A servo motor turns a robot's waist through this pinion, at up to 3000 rpm and with peaks of 24 N m. From the motor's mounting face, the 22 mm shaft is free from a shoulder at 6 mm to its end at 50 mm, with a 6 x 6 x 32 mm key centred at 28 mm and an M8 thread in the end; the mating gear has 82 teeth, module 2, 20°, lies from 31 to 49 mm and has its axis 105 mm away. The motor must lift out with the pinion on it through a 56 mm hole, the gears run in grease, and the yearly need is 300.

With 82 teeth at 105 mm, the pinion must have 105 − 82 = 23. Its tip circle is 50 mm, which leaves 3 mm all round in the 56 mm hole.

The teeth are 22 mm wide and overlap the gear by 2.5 mm on the motor's side and 1.5 mm at the end. They are thinned by 0.1 mm for backlash. A 36 mm hub bridges the distance to the shaft's shoulder; over the keyway it keeps 18 − 13.8 = 4.2 mm of wall. The whole piece is 44.5 mm long, 0.5 mm more than the free shaft, so a washer under the end screw clamps the pinion and not the shaft.

16MnCr5 gives hard flanks on a tough core. The keyway is broached right through before hardening, and the bore is ground afterwards so that the teeth run true.

CAD program (CadQuery, mm):

```python
"""Pinion. z = 0 is the toothed end, 50.5 mm from the motor's mounting face, and +z points toward the motor."""

import math
import cadquery as cq


def polar(r, angle):
    return r * math.cos(math.radians(angle)), r * math.sin(math.radians(angle))


LEAD = 0.8  # chamfer on the outside edges of teeth and hub
SERVO_SHAFT, SERVO_KEY = 22, 6
MODULE = 2
PINION_TEETH = 23
BACKLASH = 0.1
PINION_WIDTH, PINION_HUB, PINION_LENGTH = 22, 36, 44.5
HUB_FILLET = 1


def tooth_gaps(teeth, width):
    """The gaps of an involute spur gear at 20 degrees, with a tooth on +x."""
    pitch_r = MODULE * teeth / 2
    base_r, root_r, tip_r = pitch_r * math.cos(math.radians(20)), pitch_r - 1.25 * MODULE, pitch_r + MODULE + 0.3
    roll = lambda r: math.sqrt(max(r * r / base_r ** 2 - 1, 0))
    involute = lambda r: math.degrees(roll(r) - math.atan(roll(r)))
    half_gap = lambda r: 90 / teeth + math.degrees(BACKLASH / 2 / pitch_r) + involute(r) - involute(pitch_r)
    start = root_r + 0.35 * MODULE
    flank = [polar(r, half_gap(r)) for r in (start + (tip_r - start) * k / 4 for k in range(5))]
    heel = polar(root_r, half_gap(start) - math.degrees(0.22 * MODULE / root_r))
    other = [(x, -y) for x, y in reversed(flank)]
    cutter = (
        cq.Workplane("XY", origin=(0, 0, -1))
        .moveTo(*flank[0])
        .spline(flank[1:], includeCurrent=True)
        .lineTo(*other[0])
        .spline(other[1:], includeCurrent=True)
        .lineTo(heel[0], -heel[1])
        .lineTo(*heel)
        .close()
        .extrude(width + 2)
        .val()
    )
    return cq.Workplane("XY").polarArray(0, 180 / teeth, 360, teeth).eachpoint(lambda loc: cutter.moved(loc))


def keyway_top(shaft, key):
    """DIN 6885: from the axis to the floor of the hub's keyway."""
    return shaft / 2 + key / 2 - 0.2


def keyway(shaft, key, length):
    return cq.Workplane("XY").box(keyway_top(shaft, key), key, length, centered=(False, True, False))


tip, hub, bore = MODULE * (PINION_TEETH + 2) / 2, PINION_HUB / 2, SERVO_SHAFT / 2

pinion = (
    cq.Workplane("XZ")
    .moveTo(bore, 0)
    .lineTo(tip - LEAD, 0)
    .lineTo(tip, LEAD)
    .lineTo(tip, PINION_WIDTH - LEAD)
    .lineTo(tip - LEAD, PINION_WIDTH)
    .lineTo(hub + HUB_FILLET, PINION_WIDTH)
    .tangentArcPoint((hub, PINION_WIDTH + HUB_FILLET), relative=False)
    .lineTo(hub, PINION_LENGTH - LEAD)
    .lineTo(hub - LEAD, PINION_LENGTH)
    .lineTo(bore + 0.5, PINION_LENGTH)
    .lineTo(bore, PINION_LENGTH - 0.5)
    .close()
    .revolve(360, (0, 0, 0), (0, 1, 0))
    .cut(tooth_gaps(PINION_TEETH, PINION_WIDTH))
    .cut(keyway(SERVO_SHAFT, SERVO_KEY, PINION_LENGTH))
)

result = pinion
```
